A pallet robot's drive wheel and front castor hang on a rocking arm. The arm turns on a flanged pin that sticks out from the chassis wall. This part anchors the pin.

Datum: the pin's axis.
- The part stands against a 5 mm wall, between a floor plate 104 mm below the axis and a top plate 101 mm above it. It is welded to all three.
- The pin's flange is 100 mm in diameter. Six M10 screws hold it on an 80 mm circle, one of them straight above the axis.
- A spigot on the pin, 24.96 mm in diameter and 8 mm long, centres it.
- Load: 4.8 kN upward, acting 129 mm outside the flange's seat; allow a third more for uneven floors.
- Needed: 100 a year, for indoor use.

The lever matters more than the force: 4.8 kN × 129 mm is 619 N m, which a 5 mm wall should not take alone. I let the plate span the full 205 mm from floor to top plate, so the moment leaves as a couple of 3.0 kN at its ends.

The bending moment at the axis is 619 × 104/205 = 314 N m. With a width of 120 mm, less the 25 mm centring hole, and a thickness of 15 mm, the section modulus is 95 × 15²/6 = 3,560 mm³. That gives 88 MPa, or 118 MPa with a third more on uneven floors, comfortable for S355.

The thickness also gives the M10 threads one and a half diameters. The width leaves 10 mm on each side of the flange. The blank is a laser-cut rectangle; the centring hole is then reamed and the six holes tapped.

The model, in CadQuery:

```python
"""Pivot plate. Stands against the wall, from the floor plate to the top plate; the origin is on the pin's axis, at the wall's face. x points up, z away from the wall."""

import cadquery as cq

DECK_Z = 250
SKIN = 3
FLOOR_Z = 30
FRAME_T = 6
FLOOR_TOP, FRAME_TOP = FLOOR_Z + FRAME_T, DECK_Z - SKIN
FRAME_UNDER = FRAME_TOP - FRAME_T
ROCKER_Z = 140
PIVOT_PLATE = (120, 15)
TRUNNION_PCD = 80
TRUNNION_PILOT = (25, 8)

width, thickness = PIVOT_PLATE

plate = (
    cq.Workplane("XY", origin=(FLOOR_TOP - ROCKER_Z, 0, 0))
    .box(FRAME_UNDER - FLOOR_TOP, width, thickness, centered=(False, True, False))
    .faces(">Z")
    .workplane(origin=(0, 0, 0))
    .hole(TRUNNION_PILOT[0])
    .polarArray(TRUNNION_PCD / 2, 0, 360, 6)
    .hole(10)
)

result = plate
```
